- Closes the front of a waiter robot's base and carries its sensors, bumper and front anti-tip feet.
- Datum: chassis plate's front edge, centreline, floor. Plate underside at 107 mm; four M5 threads 22 and 38 mm behind the edge, 44 mm apart. Base cover ends 2 mm ahead, with a mouth about 210 mm wide inside; the front castors swing close behind it.
- Two anti-tip feet, M6 studs, 42 mm ahead, 76 mm apart; 11 mm bases, 5 mm above the floor, with 3 mm lock nuts; together up to 600 N upward.
- Magnetic guide sensor 150 x 22 x 17 mm, two M4 130 mm apart, 41 mm high; reads floor tape below it.
- Two M16 sonars, 90 mm apart, 72 mm high.
- Safety edge: clips 4 mm over a 3 mm rim of 114.5 mm radius, centred 55 mm behind the edge.
- Bumper ends: one M4 each, 23 mm ahead, 96 mm aside, 43 mm high, facing 48 degrees outward.
- Infrared sensor: two M3 from below, 22 mm apart, 46 mm ahead.
- Sensor arm: two M3, 18 mm apart, 88 mm high.
- Wet floors; 150 a year.

Everything here hangs off one bent sheet: a flange under the chassis, an upright web, and a toe reaching forward above the floor. The safety edge clips on 3 mm, so the sheet is 3 mm.

The guide sensor sits above the toe and reads the tape through it, which rules out ordinary steel. Stainless 304 is practically non-magnetic and stands mop water.

The anti-tip feet set the strength. 600 N on the toe, 44 mm ahead of where the flange meets the chassis plate, makes 26 N m there. This is the weakest section, 140 mm of metal: about 125 MPa, against some 210 MPa proof stress. The web, 38 mm behind the feet, takes 23 N m; across the two 16.5 mm sonar holes it has 161 mm of metal, and sees about 95 MPa.

A 24 mm high band of the same sheet runs out to both sides and folds forward into wings that lie flat behind the bumper's ends. The toe's rim is cut to the safety edge's radius. The feet screw into threads in the toe, so their height can be set from below.

The cover's mouth is about 210 mm wide. A web of 140 mm would leave some 35 mm open on each side above the band, where splashes and fingers can reach the castors. So the web is 194 mm wide from the band up to 98 mm above the floor, which stops 2 mm short of the bends; toe and flange stay 140 mm wide. The mouth narrows upward, so slits of 13 to 7 mm remain at the sides, and of 9 mm between the widened parts and the chassis plate. Strips of closed-cell EPDM foam, 10 mm thick and stuck behind the web's edges, fill them; they start at the band's upper edge, above the castor wheels.

The part in build123d (millimetres):

```python
"""Sensor panel. Closes the front of the base. Its wings carry the bumper, and its toe the safety edge and two anti-tip feet.
The origin is on the floor and the centreline, 248 mm behind the chassis plate's front edge; -x points ahead and z up."""

from build123d import *

SEAM = 0.09  # gap between the web and the base cover's end
COVER_END = -250
BUMPER_X = -318
BUMPER_R = 125
BUMPER_ARC = 48
BUMPER_T = 1.5
BUMPER_SCREW = 6
BUMPER_SCREW_Z = 43
EDGE = (12, 10)
EDGE_GAP = 1
EDGE_GRIP = 4
CHASSIS_Z = 107
CHASSIS_T = 6
DECK_Z = CHASSIS_Z + CHASSIS_T
PANEL_T, PANEL_BEND, PANEL_LOW, PANEL_W, PANEL_FLANGE, PANEL_WING, PANEL_WING_H = 3, 4, 22, 140, 50, 33, 24
PANEL_BOLTS = ((-226, 22), (-210, 22))
WEB_W, WEB_TOP = 194, 98  # the web above the band: it stops 2 mm short of the bends, and foam strips fill the slits round it
GUIDE_Z = 41
GUIDE_SCREWS = 130
SONAR_D = 16
SONAR_Y = 45
SONAR_Z = 72
LIGHT_SENSOR = (32, 18, 14)
LIGHT_SCREWS = 22
LIGHT_X = -301
SENSOR_ARM_SCREWS = 18
SENSOR_ARM_Z = 88
TOE_SKID = (-290, 38)
CLEAR = {3: 3.4, 4: 4.5, 5: 5.5, 6: 6.6}  # ISO 273 clearance holes
SIDES = (-1, 1)
UP = (Align.CENTER, Align.CENTER, Align.MIN)
SKID_M = 6  # thread diameter


def strip(line, t, r):
    """The section of a sheet t thick that is bent along this middle line, with inside radius r."""
    with BuildSketch(mode=Mode.PRIVATE) as section:
        with BuildLine():
            FilletPolyline(*line, radius=r + t / 2)
        trace(line_width=t)
    return section.sketch


def place(at, z=(0, 0, 1), x=None):
    return Location(Plane(origin=at, x_dir=x, z_dir=z))


def both(*spots):
    """These places on the left and on the right."""
    return [(x, side * y) for x, y in spots for side in SIDES]


BUMPER_END = [Pos(BUMPER_X + BUMPER_R, 0, BUMPER_SCREW_Z) * Rot(0, 0, -side * BUMPER_ARC) * place((-BUMPER_R, side * BUMPER_SCREW, 0), (-1, 0, 0)) for side in SIDES]


def pair(pitch, at=(0, 0)):
    """Two places in a row along x."""
    return [(at[0] + side * pitch / 2, at[1]) for side in SIDES]


NOSE_X, EDGE_R = BUMPER_X + BUMPER_R, BUMPER_R - BUMPER_T - EDGE_GAP
TOE_R = EDGE_R - EDGE[0] + EDGE_GRIP
PANEL_X, LIGHT_BOLTS = COVER_END - SEAM - PANEL_T, both((LIGHT_X + LIGHT_SENSOR[2] / 2, LIGHT_SCREWS / 2))

t, x = PANEL_T, PANEL_X + PANEL_T / 2
on_wing = (BUMPER_END[1] * Pos(0, 0, -BUMPER_T - t / 2)).position
along = Vector(0, 1).rotate(Axis.Z, -BUMPER_ARC)
corner = on_wing + along * (x - on_wing.X) / along.X
tip, low, high = corner - along * PANEL_WING, PANEL_LOW + t / 2, CHASSIS_Z - t / 2
with BuildPart() as panel:
    extrude(Plane.XZ * strip([(BUMPER_X, low), (x, low), (x, high), (x + PANEL_FLANGE, high)], t, PANEL_BEND), PANEL_W / 2, both=True)
    with Locations((NOSE_X, 0)):
        Cylinder(TOE_R, DECK_Z, align=UP, mode=Mode.INTERSECT)
    extrude(Plane.XY.offset(BUMPER_SCREW_Z) * strip([(tip.X, -tip.Y), (x, -corner.Y), (x, corner.Y), (tip.X, tip.Y)], t, PANEL_BEND), PANEL_WING_H / 2, both=True)
    with Locations((x, 0, BUMPER_SCREW_Z)):
        Box(t, WEB_W, WEB_TOP - BUMPER_SCREW_Z, align=UP)
    with Locations(*[(*p, CHASSIS_Z) for p in both(*PANEL_BOLTS)]):
        Hole(CLEAR[5] / 2, 2 * t)
    with Locations(*[(*p, low) for p in both(TOE_SKID)]):
        Hole(SKID_M / 2, t)
    with Locations(*[(*p, low) for p in LIGHT_BOLTS]):
        Hole(CLEAR[3] / 2, t)
    with Locations(*BUMPER_END):
        Hole(CLEAR[4] / 2, BUMPER_T + 2 * t)
    with Locations(Plane.YZ.offset(x)):
        with Locations(*pair(2 * SONAR_Y, (0, SONAR_Z))):
            Hole(SONAR_D / 2 + 0.25, t)
        with Locations(*pair(GUIDE_SCREWS, (0, GUIDE_Z))):
            Hole(CLEAR[4] / 2, t)
        with Locations(*pair(SENSOR_ARM_SCREWS, (0, SENSOR_ARM_Z))):
            Hole(1.5, t)

result = panel.part
```
